In a delivery robot a 0.38 kg gearmotor hangs under a steel deck and turns the cabin door through a pinion, and this part holds the motor to the deck's underside and lets the fitter set the gear mesh. From the motor's shaft, with x to the right and y forward, the gearbox is 40 x 58 mm about (0, 9), with a 14 mm collar 3 mm high round the shaft and M4 threads at (±14, -12) and (±14, 30); the deck has a 41 x 56 mm opening about (0, 9) and M4 threads at (-29, -5), (29, 35) and (-29, 35). The door's axis lies at (-94.8, 79.5), the teeth push with 36 N along the mesh and 13 N apart, the motor must come out downward with its pinion on, and 2,000 are made a year.

A flat plate is enough, laser-cut from 3 mm mild steel and zinc-plated. Its thickness equals the height of the motor's collar, which centres in a 14.3 mm hole and ends flush.

The body measures 48 x 60 mm, so it covers the deck's opening on all sides. The motor's screw heads stand in that opening and the pinion above it, and the whole unit drops away, with the pinion passing through the opening, when three screws are undone. Three ears reach the deck's threads.

The ears have slots instead of holes, 4.5 mm wide and 3 mm longer than that. They run at 40 degrees to the x axis, along the line from the shaft to the door's axis. Sliding the plate therefore changes only the depth of mesh. The teeth push apart with just 13 N, which three tightened M4 screws hold by friction.

The model, in FreeCAD:

```python
"""Motor plate."""

import FreeCAD as App
import Part
from FreeCAD import Vector

DOOR_TRAVEL = 100
CLEAR = {4: 4.5}  # ISO 273 medium
DECK_T = 3
PINION_BEARING = DOOR_TRAVEL / 2
MOTOR_SCREWS = [(x, y) for x in (-14, 14) for y in (-12, 30)]  # from the shaft
MOTOR_BOX, MOTOR_EARS, SETTING = (40, 58, 9), [(-29, -5), (29, 35), (-29, 35)], 3  # gearbox and its middle; the slots set the mesh


def holes(d, places):
    """Round holes through the plate, as solids to cut."""
    return [Part.makeCylinder(d / 2, DECK_T, Vector(x, y, 0)) for x, y in places]


def slot(a, b, d):
    """A round-ended bar of width d between the end centres a and b."""
    along = (b - a).normalize() * (d / 2)
    side = Vector(-along.y, along.x, 0)
    wire = Part.Wire([
        Part.LineSegment(a - side, b - side).toShape(),
        Part.Arc(b - side, b + along, b + side).toShape(),
        Part.LineSegment(b + side, a + side).toShape(),
        Part.Arc(a + side, a - along, a - side).toShape(),
    ])
    return Part.Face(wire).extrude(Vector(0, 0, DECK_T))


width, height = MOTOR_BOX[0] + 8, MOTOR_BOX[1] + 2
plate = Part.makeBox(width, height, DECK_T, Vector(-width / 2, MOTOR_BOX[2] - height / 2, 0))
plate = plate.makeFillet(5, [e for e in plate.Edges if e.BoundBox.ZLength > DECK_T / 2])

# the two upper ears are the ends of one bar
low_left, top_right, top_left = [Vector(x, y, 0) for x, y in MOTOR_EARS]
ears = [slot(low_left, Vector(0, low_left.y, 0), 15), slot(top_left, top_right, 15)]
plate = plate.multiFuse(ears).removeSplitter()

half = App.Rotation(Vector(0, 0, 1), PINION_BEARING - 90).multVec(Vector(SETTING / 2, 0, 0))
cuts = [slot(p - half, p + half, CLEAR[4]) for p in (low_left, top_right, top_left)]
cuts += holes(CLEAR[4], MOTOR_SCREWS)
cuts += holes(14.3, [(0, 0)])
plate = plate.cut(cuts)

result = plate
Part.show(result)
```
